Users of our chromatograph inject by hand, through a 20 mm hole in the door, and can barely see where the needle goes. The end piece of the injection port has to guide the needle in and seal round it.

Zero is the face of the block that carries the port.

- Port tube: 6 mm outside, thread M6 x 0.5 on its last 4 mm, ending at 45.
- Inside it, a soft PTFE sleeve, 3 mm outside and 0.7 bore, reaches to 47. A PTFE ferrule, 5.4 mm outside and 2 long, sits on the sleeve from 45 to 47. Pressing the ferrule must close the sleeve on the needle.
- Needle: 22 gauge (0.72 mm), 51 mm long. Your part may reach no further than 51, or the needle falls short.

It is finger-tightened and sees tetrahydrofuran at low pressure.

Two jobs meet in one turned piece: a funnel in front and a clamping nut behind. 316 stands the solvent and doesn't get scored by needle tips as a plastic would.

The cap is 9 mm long and ends at 51, the furthest the needle allows. From behind, a flat-bottomed M6 x 0.5 bore goes 5 mm in. Its floor lies at 47, on the ferrule; turning the cap squeezes the ferrule between that floor and the tube's end, and so closes the sleeve.

That leaves a wall of 4 mm for the funnel. It is 5 mm wide at its mouth with an angle of 60 degrees, and narrows to a 0.8 mm way after 3.6 mm. The last 0.4 mm is straight and hands the needle, with 0.04 mm of clearance all round, to the middle of the sleeve.

Outside it is 8.5 mm across, with the front edge bevelled by 1 mm. Smooth, it would slip in the fingers: a wet glove that pinches with 30 N, at a friction of 0.2, would turn it with only 0.05 N m. So it has a straight knurl of 0.6 mm pitch, 0.25 mm deep, from the bevel to the rear edge. To slip, the glove must climb flanks of 45 degrees, which hold it like a friction of 1.5; if they bear only a third of the pinch, it turns the cap with 0.16 N m. The knurl is rolled on a blank of 8.3 mm before the bore is drilled, and leaves 1 mm of wall round the thread. The cap is turned, tapped and parted off, and the funnel is then sunk from the other side.

The model, in CadQuery:

```python
"""Needle cap. Funnels the needle in; screwed down, it closes the sleeve on the needle with a ferrule."""

import math
import cadquery as cq

NEEDLE_PROUD = 51
NEEDLE_D = 6
NEEDLE_CAP = (8.5, 9)
NEEDLE_PITCH = 0.5
FUNNEL, FUNNEL_ANGLE, CAP_WALL = (5, 0.8), 60, 4  # leads a 22 gauge needle, 51 long, into the sleeve
KNURL_RIDGES, KNURL_DEPTH = 43, 0.25  # straight, 0.6 pitch; rolled on a blank of 8.3, which it raises to the cap's diameter


def spin(profile):
    """Revolves a list of (diameter, z) about z."""
    return cq.Workplane("XZ").polyline([(d / 2, z) for d, z in profile]).close().revolve(360, (0, 0), (0, 1))


def solid_of(profile):
    """A turned outline closed over the axis."""
    return [(0, profile[0][1]), *profile, (0, profile[-1][1])]


SLEEVE_END = NEEDLE_PROUD - CAP_WALL
CAP_START = NEEDLE_PROUD - NEEDLE_CAP[1]
CAP_PROFILE = [(NEEDLE_CAP[0] - 0.6, CAP_START), (NEEDLE_CAP[0], CAP_START + 0.3), (NEEDLE_CAP[0], NEEDLE_PROUD - 1), (NEEDLE_CAP[0] - 2, NEEDLE_PROUD)]
FUNNEL_POINT = FUNNEL[0] / 2 / math.tan(math.radians(FUNNEL_ANGLE / 2))

# the knurl's grooves, which run out in the bevels at both ends
reach = KNURL_DEPTH + 0.05
groove = (
    cq.Workplane("XY", origin=(0, 0, CAP_START))
    .polyline([(0, 0), (reach, -reach), (reach, reach)])
    .close()
    .extrude(NEEDLE_CAP[1])
    .val()
)
grooves = (
    cq.Workplane("XY")
    .polarArray(NEEDLE_CAP[0] / 2 - KNURL_DEPTH, 180 / KNURL_RIDGES, 360, KNURL_RIDGES)
    .eachpoint(lambda place: groove.moved(place), True)
)

funnel = spin([(0, NEEDLE_PROUD), (FUNNEL[0], NEEDLE_PROUD), (0, NEEDLE_PROUD - FUNNEL_POINT)])

bottom = cq.Workplane("XY", origin=(0, 0, CAP_START))
thread_drill = bottom.circle((NEEDLE_D - NEEDLE_PITCH) / 2).extrude(SLEEVE_END - CAP_START)
thread = bottom.circle(NEEDLE_D / 2).extrude(SLEEVE_END - CAP_START - 0.8)
way = cq.Workplane("XY", origin=(0, 0, NEEDLE_PROUD)).circle(FUNNEL[1] / 2).extrude(-(CAP_WALL + 0.5))

result = (
    spin(solid_of(CAP_PROFILE))
    .cut(grooves)
    .cut(funnel)
    .cut(thread_drill)
    .cut(thread)
    .cut(way)
)
```
